- Wipes and oils a steel rail ahead of the rollers of a travelling robot carriage.
- Datum: the rail's top outer corner; u outward, v up, in mm. The rail's top lies at v = 0, its edge at u = 0, its underside at v = -20.
- It must touch the top for at least 34 mm inward, which is as far as the rollers run, and the whole edge.
- It is clamped flat against the carriage's end by a 6 mm plate that stays 3 mm clear of the rail. Three M6 screws pass through both at (-18, 36), (2, 36) and (26, -8), and reach 18 mm under their washers.
- Room: u from -40 to 45, v from -30 to 60.
- Speed up to 2 m/s, in dust and weld spatter. Both rails are served, at both ends of the carriage.
- 800 a year.

The piece has to hold oil, give way to grit and stay cheap to replace, so it is wool felt, laser-cut from 4 mm sheet. A flat outline needs no tool.

The lower edge follows the rail: 36 mm along the top, a sharp inner corner, then 24 mm down the side, which is 4 mm past the rail's underside. The corner has no radius, because a rounded one would ride on the rail's own corner and hold the felt off the top and the edge beside it.

The felt is drawn just touching the rail. The 6.6 mm holes leave 0.3 mm of play round each M6 screw, enough to push the felt down before the plate clamps it. At 4 mm thick it leaves 18 - 6 - 4 = 8 mm of thread in the carriage.

With plain through holes and two like faces, one shape serves both rails: it is simply turned over. The free outer corners are rounded by 3 mm.

The model, in build123d:

```python
"""Wiper felt. x runs outward from the track's middle and y up from the floor: the rail's top outer corner lies at (410, 270)."""

import math
from collections import namedtuple
from build123d import *

PITCH = {3: 0.5, 4: 0.7, 5: 0.8, 6: 1, 8: 1.25, 10: 1.5, 12: 1.75, 16: 2, 20: 2.5, 24: 3}
TAP_DRILL = {3: 2.5, 4: 3.3, 5: 4.2, 6: 5, 8: 6.8, 10: 8.5, 12: 10.2, 16: 14, 20: 17.5, 24: 21}
CLEAR = {3: 3.4, 4: 4.5, 5: 5.5, 6: 6.6, 8: 9, 10: 11, 12: 13.5, 16: 17.5, 20: 22, 24: 26}
STOCK = 3  # on cast faces that are machined
FINE_PITCH = 1.5
LEAD_IN = 0.8
WAYS = {"+X": (1, 0, 0), "-X": (-1, 0, 0), "+Y": (0, 1, 0), "-Y": (0, -1, 0), "+Z": (0, 0, 1), "-Z": (0, 0, -1)}
ADD = Mode.ADD
CUT = Mode.SUBTRACT
Seat = namedtuple("Seat", "at up d depth inner fit lead", defaults=(STOCK + 1, 0, False, (LEAD_IN, 45)))
Pad = namedtuple("Pad", "at up w h depth r", defaults=(STOCK + 1, 10))
Hole = namedtuple("Hole", "at up d depth kind", defaults=("drill",))
Back = namedtuple("Back", "at up d sweep disc wide", defaults=(180, 80, 5))
BackSpot = namedtuple("BackSpot", "at up d bore wide", defaults=(5,))


def way(up):
    return Vector(WAYS.get(up, up)).normalized()


def facing(at, up="+Z", x=None):
    """The place whose z points along up."""
    x = x or ((0, 1, 0) if up in ("+X", "-X") else (1, 0, 0) if up in WAYS else None)
    return Plane(origin=at, x_dir=x, z_dir=way(up)).location


def polar(r, angle, centre=(0, 0)):
    return centre[0] + r * math.cos(math.radians(angle)), centre[1] + r * math.sin(math.radians(angle))


def lead_length(lead):
    return lead[0] / math.tan(math.radians(lead[1]))


def thread_pitch(hole):
    return FINE_PITCH if hole.kind == "fine" else PITCH[hole.d]


def drill_size(hole):
    return {"tap": TAP_DRILL.get(hole.d), "fine": hole.d - FINE_PITCH, "ream": hole.d - (0.2 if hole.d <= 13 else 0.5)}.get(hole.kind, hole.d)


def drilled_depth(hole):
    return hole.depth + (2.5 * thread_pitch(hole) if hole.kind in ("tap", "fine") else 0)


def outline(points, r=0):
    """A face through corners (x, y) or (x, y, radius)."""
    corners = []
    for before, here, after in zip(points[-1:] + points[:-1], points, points[1:] + points[:1]):
        p, radius = Vector(here[:2]), here[2] if len(here) > 2 else r
        a, b = (Vector(before[:2]) - p).normalized(), (Vector(after[:2]) - p).normalized()
        half = math.radians(a.get_angle(b)) / 2
        run = radius / math.tan(half)
        corners.append((p + a * run, p + (a + b).normalized() * (radius / math.sin(half) - radius), p + b * run) if radius else (p,))
    edges = []
    for here, after in zip(corners, corners[1:] + corners[:1]):
        if len(here) == 3:
            edges.append(Edge.make_three_point_arc(*here))
        if (after[0] - here[-1]).length > 1e-6:
            edges.append(Edge.make_line(here[-1], after[0]))
    face = Face(Wire(edges))
    return face if face.normal_at().Z > 0 else -face


def oblong(x0, x1, y0, y1, r=0):
    return outline([(x0, y0), (x1, y0), (x1, y1), (x0, y1)], r)


def slab(face, axis, start, end, edge=0, draft=0, place=Location(), mode=ADD):
    """Extrudes a sketch along X (sketch: y, z), Y (x, z) or Z (x, y), and rounds both its rims by edge."""
    plane = {"X": Plane.YZ.offset(start), "Y": Plane.XZ.offset(-start), "Z": Plane.XY.offset(start)}[axis]
    along = way("+" + axis)
    with BuildPart(mode=Mode.PRIVATE) as feature:
        sketch = plane * face
        sketch = sketch if sketch.normal_at().dot(along) * (end - start) > 0 else -sketch
        extrude(sketch, abs(end - start), taper=draft)
        if edge:
            ends = feature.faces().sort_by(Axis((0, 0, 0), along))
            fillet(ends[0].edges() + ends[-1].edges(), edge)
    add(feature.part.solid().move(place), mode=mode, clean=False)


def sleeve(d, z0, z1, bore=0, c=0):
    """The profile of a disc or tube, with chamfers c."""
    r, b = d / 2, bore / 2
    if not c:
        return [(b, z0), (r, z0), (r, z1), (b, z1)]
    inside = [(b + c, z1), (b, z1 - c), (b, z0 + c), (b + c, z0)] if b else [(0, z1), (0, z0)]
    return [(r - c, z0), (r, z0 + c), (r, z1 - c), (r - c, z1)] + inside


def cutter(cut):
    if isinstance(cut, Pad):
        return Solid.extrude(oblong(-cut.w / 2, cut.w / 2, -cut.h / 2, cut.h / 2, cut.r), (0, 0, cut.depth))
    if isinstance(cut, Back):
        section = Rot(0, 0, -cut.sweep) * (Plane.XZ * outline(sleeve(cut.d + 2 * cut.disc, -cut.wide, 0, cut.d)))
        ends = [Pos(*polar((cut.d + cut.disc) / 2, s * cut.sweep), -cut.wide) * Solid.make_cylinder(cut.disc / 2 - 0.01, cut.wide) for s in SIDES]
        ring = Solid.revolve(section, 2 * cut.sweep, Axis.Z)
        return ring.fuse(*ends) if cut.sweep < 180 else ring
    if isinstance(cut, Seat):
        r, inner = cut.d / 2, cut.inner / 2
        mouth = [(r, cut.depth - lead_length(cut.lead)), (r + cut.lead[0], cut.depth)] if cut.fit else [(r, cut.depth)]
        profile = [(inner, 0), (r, 0), *mouth, (inner, cut.depth)]
    elif isinstance(cut, BackSpot):
        profile = sleeve(cut.d, -cut.wide, 0)
    else:
        r, depth = drill_size(cut) / 2, drilled_depth(cut)
        steps = dict.fromkeys([(r, -depth), (r, -cut.depth), (cut.d / 2, -cut.depth)])
        profile = [(0, -depth - (cut.kind != "flat") * 0.6 * r), *steps, (cut.d / 2, 0), (0, 0)]
    return Solid.revolve(Plane.XZ * outline(profile), 360, Axis.Z)


def machine(cuts):
    """Takes the seats, pads and holes off the part."""
    add([cutter(cut).locate(facing(cut.at, cut.up)) for cut in cuts], mode=CUT, clean=False)


SIDES = (1, -1)
RAIL_TOP = 270
RAIL_EDGE = 410
WIPER_SCREWS = [(392, 306), (412, 306), (436, 262)]
WIPER_THICK, FELT_THICK = 6, 4
WIPER_LINE, FELT_LINE = ([(374, RAIL_TOP + gap), (RAIL_EDGE + gap, RAIL_TOP + gap), (RAIL_EDGE + gap, 246), (450, 246, 3), (450, 280, 3), (424, 280, 3),
                          (424, 324, 3), (374, 324, 3)] for gap in (3, 0))  # the oiled felt lies on the rail, and the plate clamps it
WIPER_CUTS = [Hole((y, z, WIPER_THICK / 2), "+Z", CLEAR[6], WIPER_THICK + 1) for y, z in WIPER_SCREWS]
face = outline(FELT_LINE)
z0 = -FELT_THICK / 2
z1 = FELT_THICK / 2
cuts = WIPER_CUTS

with BuildPart() as part:
    slab(face, "Z", z0, z1)
    machine(cuts)

result = part.part
```
